- Guards the spinning blades of a robotic mower against feet and keeps clippings off the housing above.
- Datum: the spindle's axis, at the motor cup's lower face; depths run downward, in mm.
- It hangs on that face by four 2.9 screws at 27.5 radius, at 0°, 90°, 180° and 270° from the rear, and moves up and down with the cup.
- A 36 hub turns in the middle. The blade tips sweep 180 diameter at depth 25.
- The housing's floor is level with the datum beyond 35 radius, and the cup can rise 1.
- Room outward: 97 radius near the top, 102 from depth 15 down.
- A housing screw at 42 rearward, 69.5 to the right, is driven from below past this part. Another, at 65 forward, 69.5 to the right, must also be reached from below to open the housing.
- A foot pushes sideways with 50 N at blade depth. Grass must get in.
- Sap, stones, wet; 30,000 a year.

Guard and splash dish are one moulding, because both must keep their distance to the blades at every height. Glass-filled polypropylene is stiff and does not swell in wet grass.

The dish is 2.5 mm thick and has a 40 mm hole round the hub. Outside the cup it steps down, so it clears the floor by more than 2 mm and can rise the extra 1 mm.

Sixty bars hang from its rim, 4 mm outside the blade tips and 8 mm below the blades. Gaps of about 7 mm let grass through and keep a shoe out. Each bar is 5.6 mm deep in the direction of a push and 3 mm wide. If one bar takes all 50 N at blade depth, it bends with 300 Nmm, or about 22 MPa with its corners rounded to 1 mm.

An 8.6 mm hole lets a screwdriver reach the housing screw 42 mm rearward. The one 65 mm forward lies at 95.2 mm radius, right over the dish's wall, where a plain round wall and the bar under it would block the driver. So the wall bends inward there round an upright flute, 8.6 mm wide at the top and 8.3 mm at the rim, which lets the 8 mm screw head through too. The flute is open outward, because only 97 mm radius is free near the top, but shut toward the blades, so clippings stay in. It ends at least 5 mm above the blades. An eye closes the rim round it and reaches 101.5 mm radius, within the 102 mm free at that depth. The bar in the driver's way stands 2.5° aside, which leaves one gap of 11 mm and one of 3 mm. Both screws can then be reached with the blade disc and this part on. The bars taper downward and draw straight out of the mould.

CAD program (CadQuery, mm):

```python
"""Cutter shield. A dish under the motor cup that keeps clippings off the housing. Its grille rings the blades and rises and falls with them.

Drawn about the spindle's axis at the highest cut: x runs rearward, y to the right, and z up from the lawn, so the motor cup's lower face is at z = 85."""

import math
import cadquery as cq

SMALL_CLEAR_D = 3.2
DECK_SCREWS = [(94.5, 72), (-62, 114.5), (-155, 146.5), (-262, 146.5), (-334.5, 98), (-386.5, 20)]  # the housing's screws, from the middle of the drive axle, as is SPINDLE; the third and fourth are reached through this part
SPINDLE = (-197, 77)
FLOOR_Z = 85
CUT_Z = 60
CUT_D = 180
BLADE_HUB = (36, 6)
CUP_R = 33
SHIELD_R, SHIELD_T, SHIELD_Z, SHIELD_SCREW_R = CUT_D / 2 + 4, 2.5, CUT_Z + 6, 27.5
GRILLE_Z, GRILLE_BARS, GRILLE_BAR = CUT_Z - 8, 60, (5.6, 3)  # the shield's bars, 7 apart, reach below the blades
DRIVER_D, FLUTE_D, EYE_D = 8.6, 13, 12.6                    # a driver's way to a screw of the housing, and the outsides of the flute and of the eye round it
MOVED_BAR = (22, -2.5)                                      # the bar under the forward screw, and the degrees by which it makes way


def tan(degrees):
    return math.tan(math.radians(degrees))


def taper(at, z0, z1, d, draft=0.5):
    """A round boss or hole, d across at z0, that narrows toward z1; a negative draft widens it."""
    height = abs(z1 - z0)
    cone = cq.Solid.makeCone(d / 2, d / 2 - height * tan(draft), height, cq.Vector(*at, z0), cq.Vector(0, 0, z1 - z0))
    return cq.Workplane(obj=cone)


def bar_section(inset):
    """A grille bar's rounded outline, moved inward by inset."""
    length, width = GRILLE_BAR
    return cq.Sketch().rect(length - 2 * inset, width - 2 * inset).vertices().fillet(1 - inset)


REAR_SCREW, FORWARD_SCREW = [(x - SPINDLE[0], y - SPINDLE[1]) for x, y in DECK_SCREWS[2:4]]

hole, brim, wall, edge = BLADE_HUB[0] / 2 + 2, FLOOR_Z - 3.5, SHIELD_R + SHIELD_T, SHIELD_R + GRILLE_BAR[0] + 0.4

# the dish, with its brim rounded outside and inside
shield = (
    cq.Workplane("XZ")
    .polyline([
        (hole, FLOOR_Z), (CUP_R - 2, FLOOR_Z), (CUP_R + 2, FLOOR_Z - 2.5), (wall - 0.7, brim),
        (wall - 0.3, SHIELD_Z + SHIELD_T), (edge - 0.1, SHIELD_Z + SHIELD_T), (edge, SHIELD_Z),
        (SHIELD_R - 0.2, SHIELD_Z), (SHIELD_R - 0.7, brim - SHIELD_T), (CUP_R + 1.3, FLOOR_Z - 2.5 - SHIELD_T),
        (CUP_R - 2.5, FLOOR_Z - SHIELD_T), (hole + 0.1, FLOOR_Z - SHIELD_T),
    ])
    .close()
    .revolve(360, (0, 0, 0), (0, 1, 0))
)
for corner_r, fillet_r in ((wall - 0.7, 4), (SHIELD_R - 0.7, 1.5)):
    shield = (
        shield.edges("%CIRCLE")
        .filter(lambda e: abs(e.radius() - corner_r) < 0.001)
        .fillet(fillet_r)
    )

# the flute and the eye round the driver's way to the forward screw
inside = cq.Workplane("XY", origin=(0, 0, GRILLE_Z)).circle(SHIELD_R + 1).extrude(brim - GRILLE_Z)
flute = taper(FORWARD_SCREW, SHIELD_Z, brim - 2, FLUTE_D, -0.5).intersect(inside)      # only inside the wall: there is no room outside
shield = shield.union(taper(FORWARD_SCREW, SHIELD_Z, SHIELD_Z + SHIELD_T, EYE_D)).union(flute)

# the grille
bar_height = SHIELD_Z - GRILLE_Z
bar = (
    cq.Workplane("XY", origin=(SHIELD_R + GRILLE_BAR[0] / 2, 0, GRILLE_Z))
    .placeSketch(
        bar_section(bar_height * tan(0.6)),
        bar_section(0).moved(cq.Location(cq.Vector(0, 0, bar_height))),
    )
    .loft(ruled=True)
)
angles = [360 * k / GRILLE_BARS for k in range(GRILLE_BARS)]
angles[MOVED_BAR[0]] += MOVED_BAR[1]
bars = cq.Workplane("XY").newObject([bar.rotate((0, 0, 0), (0, 0, 1), angle).val() for angle in angles])
shield = shield.union(bars)

# the shield's own screws
screws = (
    cq.Workplane("XY", origin=(0, 0, FLOOR_Z - SHIELD_T))
    .polarArray(SHIELD_SCREW_R, 0, 360, 4)
    .circle(SMALL_CLEAR_D / 2)
    .extrude(SHIELD_T)
)
shield = shield.cut(screws)
for at in (REAR_SCREW, FORWARD_SCREW):
    shield = shield.cut(taper(at, FLOOR_Z, SHIELD_Z - 1, DRIVER_D))      # let the driver at two screws of the housing

result = shield
```
